A robotic mower senses rain when drops bridge two M4 bolt heads, each 7 mm across flats, and this piece holds the bolts on the machine's carrying handle. The handle is a level aluminium tube, 15.875 mm across, with one 4.5 mm cross hole; because it is also a touch electrode, both bolts and their nuts must stay insulated from it and from each other. The piece must not twist on the tube when a hand or a branch knocks it, and 2,000 are needed each year.

Insulation and a shape that fits a round tube both suit a small nylon moulding. It is a plate of 24 x 42 mm, 3.5 thick, that hangs mostly below the tube, so the bolts' nuts are free behind it.

The bolts sit 17 and 26 mm below the tube's axis. The tube ends at 8 mm, so about 5 mm remain between it and the upper nut. The two are also offset sideways by 10 mm, which puts their centres 13.5 mm apart and leaves over 5 mm between the heads: near enough for drops to bridge, too far for a film to stay easily.

One screw through the tube's cross hole holds the plate. Alone it would let the plate turn, so two ribs on the back, hollowed to the tube's radius, straddle it. The plate's edges lean 2 degrees, and the mould parts at its back.

The model, in CadQuery:

```python
"""Rain block. Insulating plate for the two rain probes; its ribs straddle the handle."""

import math
import cadquery as cq

SIDES = (1, -1)  # above and below the tube's axis
RIB_DRAFT = 0.6
HANDLE_D = 15.875
RAIN_T = 3.5
RAIN_PROBES = [(5, -17), (-5, -26)]


def slope(height, angle):
    return abs(height) * math.tan(math.radians(angle))


def rib(length, y, height, t, draft=RIB_DRAFT):
    """A drafted rib along x, hanging below z = 0, t thick at its tip."""
    grow = 2 * slope(height, draft)
    return (
        cq.Workplane("XY", origin=(0, y, -height))
        .rect(length, t)
        .workplane(offset=height)
        .rect(length + grow, t + grow)
        .loft(ruled=True)
    )


p = (
    cq.Workplane("XY", origin=(0, -12, 0))
    .sketch()
    .rect(24, 42)
    .vertices()
    .fillet(5)
    .finalize()
    .extrude(RAIN_T, taper=2)
)
for s in SIDES:
    p = p.union(rib(16, s * 6.5, 3.5, 2.5))

handle = cq.Workplane("YZ", origin=(-15, 0, -HANDLE_D / 2)).circle(HANDLE_D / 2).extrude(30)
p = p.cut(handle)

result = (
    p.faces(">Z")
    .workplane(origin=(0, 0, 0))
    .pushPoints([(0, 0), *RAIN_PROBES])
    .hole(4.3)
)
```
